- Supports the moving leg of an energy chain under a floating tabletop. One per table, 200 a year.
- Datum: end of the chain's end link; x along the chain, heights down from the tabletop's underside.
- Chain: lies on its side, 22 mm wide and 18 mm high, from 4 to 22 mm below the tabletop. As the top floats, the leg that needs support is 50 to 900 mm long.
- End link: a flat tongue, 3 mm thick and as high as the chain, flush with the chain's outer flank, with two M4 holes at x = 7 and 19, 13 mm below the tabletop.
- Three steel lugs, 10 mm thick, end 3 mm outside the chain's outer flank at x = 85, 465 and 845, and reach down to 22 mm.
- The carriage's lid passes 27 mm below the tabletop.
- Load: under 2 kg of chain and cables.

The chain needs a floor under it and a wall at its back, which is just an angle section. I saw it from 30 × 20 × 3 mm steel angle, 915 mm long, so the longest leg of 900 mm still lies on it. It must be bright-drawn angle with a sharp inner corner, because the end link's tongue sits right in that corner, where rolled angle has a radius of about 4 mm. If only rolled angle is to be had, its root is milled out square.

Height is scarce. The 3 mm floor under the chain leaves 2 mm to the lid, and the 20 mm wall ends 5 mm below the tabletop. The wider leg gives the chain 27 mm for its 22 mm, so it can wander a little without leaving the floor. The inner side stays open, because the chain rolls in and out there.

The wall takes the end link's two M4 threads. Its back is welded to the three steel lugs, which is why I use steel and not aluminium. Between lugs it spans 380 mm, which is no strain under 2 kg.

The part in build123d (millimetres):

```python
"""Frame trough. It goes with the top, and carries the energy chain's moving leg out beyond the carriage's nose.
The origin is at mid-length, on the wall's back and the floor's underside, with z up: the end of the chain's end link is at x = -457.5, the tabletop's underside at z = 25."""

import math
from functools import cache
from typing import NamedTuple
from build123d import *

X = Vector(1, 0, 0)
Y = Vector(0, 1, 0)
PEDESTAL_X = 1440
FLOOR = Location()  # the default frame of a set of screws
TABLE = Pos(PEDESTAL_X, 0, 0)  # origin of the table's pieces: on the floor, under the pedestal's middle
BEAM = ((-708, 778), (-250, 250), (838, 928))
BEAM_LID_T = 3
LOOP_LEGS_Y = (-146, 54)
TROUGH = (30, 20, 3)
TROUGH_X = (-235, 680)
LINK = (22, 18)
LOOP_Z = 945


class Screws(NamedTuple):
    """A set of like fasteners. Each place is on the face under the head, with z pointing out; grip is what they pass before their thread."""
    name: str
    kind: str
    d: float
    length: float
    grip: float
    places: list
    frame: Location = FLOOR
    height: float = 0
    socket: float = 0
    stroke: float = 0


PITCH = {3: 0.5, 4: 0.7, 5: 0.8, 6: 1, 8: 1.25, 10: 1.5, 12: 1.75, 16: 1.5, 18: 1, 20: 2.5}


def at(point, axis, x=None):
    return Plane(origin=point, z_dir=axis, x_dir=x).location


def middle(span):
    return (span[0] + span[1]) / 2


def size(span):
    return span[1] - span[0]


BEAM_LID_Z = BEAM[2][1] + BEAM_LID_T
TROUGH_BACK = LINK[0] / 2 + TROUGH[2]
TROUGHS_AT = [Pos(middle(TROUGH_X), LOOP_LEGS_Y[0] - TROUGH_BACK, LOOP_Z - LINK[1] / 2 - TROUGH[2]), Pos(middle(TROUGH_X), LOOP_LEGS_Y[1] + TROUGH_BACK, BEAM_LID_Z) * Rot(0, 0, 180)]
CHAIN_ENDS_AT = [at((TROUGH_X[0], y - s * LINK[0] / 2, LOOP_Z), Y * s, X) for y, s in zip(LOOP_LEGS_Y, (1, -1))]
CHAIN_END_HOLES = Screws("Chain end screw", "ISO10642", 4, 8, 3, [Pos(x, 0, 3) for x in (7, 19)], TABLE)
CHAIN_END_SCREWS = CHAIN_END_HOLES._replace(places=[end * p for end in CHAIN_ENDS_AT for p in CHAIN_END_HOLES.places])
CUT = Mode.SUBTRACT


def outline(corners):
    """A face inside corners (u, v) or (u, v, radius)."""
    points, ends, edges = [Vector(*c[:2]) for c in corners], [], []
    for k, corner in enumerate(corners):
        here, radius = points[k], corner[2] if len(corner) > 2 else 0
        back, on = (points[k - 1] - here).normalized(), (points[(k + 1) % len(points)] - here).normalized()
        half = math.radians(back.get_angle(on)) / 2
        ends.append((here + back * (radius / math.tan(half)), here + on * (radius / math.tan(half))))
        if radius:
            edges.append(Edge.make_three_point_arc(ends[k][0], here + (back + on).normalized() * (radius / math.sin(half) - radius), ends[k][1]))
    edges += [Edge.make_line(ends[k - 1][1], ends[k][0]) for k in range(len(ends)) if (ends[k - 1][1] - ends[k][0]).length > 1e-6]
    face = Face(Wire.combine(edges, tol=1e-5)[0])
    return face if face.normal_at().Z > 0 else -face


def slab(plane, face, depth, mode=Mode.ADD, taper=0):
    extrude(plane * face, amount=depth, taper=taper, mode=mode)


@cache
def spun(*profile):
    """A solid of revolution about z through points (radius, z)."""
    with BuildPart() as part:
        revolve(Plane.XZ * outline(profile), Axis.Z)
    return part.part


def seen_from(place, screws, which=slice(None)):
    """The same screws, or some of them, in the coordinates of a piece that stands at place."""
    return screws._replace(places=[place.inverse() * p for p in screws.places[which]])


def thread_depth(s):
    return math.ceil(s.length - s.grip + 2 * PITCH[s.d])


def tapped(*sets, through=0):
    """Tapped holes, through a wall of the given thickness, or blind with the tap drill running on."""
    for s in sets:
        r, core, depth = s.d / 2, (s.d - PITCH[s.d]) / 2, through or thread_depth(s)
        pilot = depth + math.ceil(2 * PITCH[s.d])
        floor = ((0, -depth),) if through else ((core, -depth), (core, -pilot), (0, -pilot - 0.6 * core))
        with Locations(*[p * Pos(0, 0, -s.grip) for p in s.places]):
            add(spun((0, 0.3), (r, 0.3), (r, -depth), *floor), mode=CUT)


def make_angle(length, width, height, wall):
    with BuildPart() as part:
        slab(Plane.YZ.offset(-length / 2), outline([(0, 0), (width, 0), (width, wall), (wall, wall), (wall, height), (0, height)]), length)
    return part.part


with BuildPart() as part:
    add(make_angle(size(TROUGH_X), *TROUGH))
    tapped(seen_from(TROUGHS_AT[0], CHAIN_END_SCREWS), through=TROUGH[2])

result = part.part
```
